This is the lowest piece of a diffusion pump's jet stack. It stands in the boiler, leads oil vapour upward and lets returning oil in. Zero is the boiler floor.

The floor carries a ring fin of 71.6 mm radius, 6 mm high, with 10 mm gaps at 0°, 120° and 240°. At 0° a 4 mm pin stands at radius 72.5, 3 mm high. It must fix the angle, and no other opening may accept it. The next stage is welded on at height 163; its wall is 144 mm inside and 146 mm outside. At 180° a 20 mm ejector tube is welded in, its axis at height 98.

Hot oil at 240 °C stands 8 mm deep inside and 35 mm outside. Up to 9 cm³/s must flow in, and no vapour may escape at the foot. The stages above weigh under 2 kg. It lifts out for cleaning. 300 a year.

The load is small and the oil is hot, so a plain cylinder of 1 mm 304 is enough. It is 146 mm outside and 163 mm high, and its top edge butts against the next stage. All openings are laser cut in the flat sheet, which is then rolled and seam welded.

The bore is 144 mm, so it drops over the fin with 0.4 mm a side. At 0° a keyway 4.8 mm wide and 3.5 mm high, open at the foot, takes the pin.

Oil enters through slots at 120° and 240°, in line with the fin's gaps. Each is 10 x 2.5 mm and starts 1 mm above the foot. Because they are closed below, the pin cannot enter them. At 9 cm³/s through 50 mm², with a flow coefficient of 0.6, they need about 5 mm of oil head. Their tops are 3.5 mm up, under the 8 mm of oil inside, so the foot stays sealed against vapour.

The ejector's hole is 20.4 mm, a close fit for welding.

CAD program (OpenSCAD, mm):

```openscad
// Jet base.

$fn = 360;

BOILER_Z = 48;
FIT = 0.4;  // play of a piece in its weld socket, across
SLIP = 0.4;  // play of nested jet pieces, a side
FORE_Z = 155;
FLOOR_T = 9;
FLOOR_Z = BOILER_Z + FLOOR_T;
CHANNELS = 3;
PIN_D = 4;
JET_T = 1;
JET_R = 73;
JET_BASE_H = 163;
OIL_SLOT_W = 10;
OIL_SLOT_H = 2.5;
OIL_SLOT_Z = 1;
KEYWAY_H = 3.5;
EJECTOR_D = 20;
eps = 0.01;

module ring(d, bore, length) {
    linear_extrude(length)
        difference() {
            circle(d = d);
            circle(d = bore);
        }
}

difference() {
    ring(2 * JET_R, 2 * (JET_R - JET_T), JET_BASE_H);

    // closed, so that only the keyway takes the pin
    for (i = [1 : CHANNELS - 1])
        rotate([0, 0, i * 360 / CHANNELS])
            translate([JET_R - 2 * JET_T, -OIL_SLOT_W / 2, OIL_SLOT_Z])
                cube([4 * JET_T, OIL_SLOT_W, OIL_SLOT_H]);

    // keyway
    translate([JET_R - 2 * JET_T, -(PIN_D + 2 * SLIP) / 2, -eps])
        cube([4 * JET_T, PIN_D + 2 * SLIP, KEYWAY_H + eps]);

    // ejector hole
    translate([-JET_R, 0, FORE_Z - FLOOR_Z])
        rotate([0, 90, 0])
            cylinder(h = 8 * JET_T, d = EJECTOR_D + FIT, center = true);
}
```
